Dust must stay out of a chain housing on an outdoor cleaning robot. The housing's cover slides over the edge of a 5 mm plate, and this part closes the gap between them.

- Plate edge: 1 mm inside an outline through (x, z) = (212, 8), (212, 112), (158, 112), (77, 314) mm, mirrored about x = 0. Corners are rounded 16 mm, the waist 30 mm.
- The plate ends at z 24; another seal takes over below.
- Gap from plate edge to cover: 4.8 mm at the plate's inboard face, 3.7 mm at its outboard face. The cover comes on from outboard.
- The cover comes off at every service and must go back on by hand.
- Sun, dust, air up to 45 °C.
- 1,500 a year.

The gap tapers and the cover must push on by hand, so the seal has to be soft. Closed-cell EPDM sponge stands the sun and gives way easily.

I make it 5 mm wide. That just fills the 4.8 mm side of the gap and is squeezed by 1.3 mm, or 26%, on the 3.7 mm side. The cover's wider rim therefore passes over it first and tightens at the end of its travel.

It is die cut from 5 mm sheet, the same thickness as the plate, and glued round the plate's edge. Cutting it to the outline matters at the waist, where a straight strip would have to bend both ways and could lift off. The shape is a single open loop whose two ends stop at z 24 with the plate, so there is no joint above that line.

CAD program (OpenSCAD, mm):

```openscad
// Upper gasket. Its y is the brief's z; its own z runs inboard from 0 at the plate's outboard face.

$fn = 96;

UPPER_TOP = 314;
SHOULDER_Z = 112;
BOTTOM_Z = 8;
SHOULDER_X = 212;
WAIST_X = 158;
FLANK_SLOPE = 0.4;
OUTLINE_R = 16;
WAIST_R = 30;
GASKET_W = 5;
GASKET_INSET = 1;
STEP_Z = 24;  // the plate and this gasket end at this height
INNER_T = 5;

function top_x(top) = round(WAIST_X - FLANK_SLOPE * (top - SHOULDER_Z));

module housing_outline(top, inset) {
    half = [[SHOULDER_X, BOTTOM_Z], [SHOULDER_X, SHOULDER_Z], [WAIST_X, SHOULDER_Z], [top_x(top), top]];
    offset(r = OUTLINE_R - inset) offset(delta = -OUTLINE_R)
        offset(r = -WAIST_R) offset(delta = WAIST_R)
            polygon(concat(half, [for (i = [len(half) - 1 : -1 : 0]) [-half[i][0], half[i][1]]]));
}

// The area below the plate's end, which is cut off the gasket.
module under_step() {
    translate([-1.5 * SHOULDER_X, -STEP_Z])
        square([3 * SHOULDER_X, 2 * STEP_Z]);
}

linear_extrude(height = INNER_T)
    difference() {
        housing_outline(UPPER_TOP, GASKET_INSET - GASKET_W);
        housing_outline(UPPER_TOP, GASKET_INSET);
        under_step();
    }
```
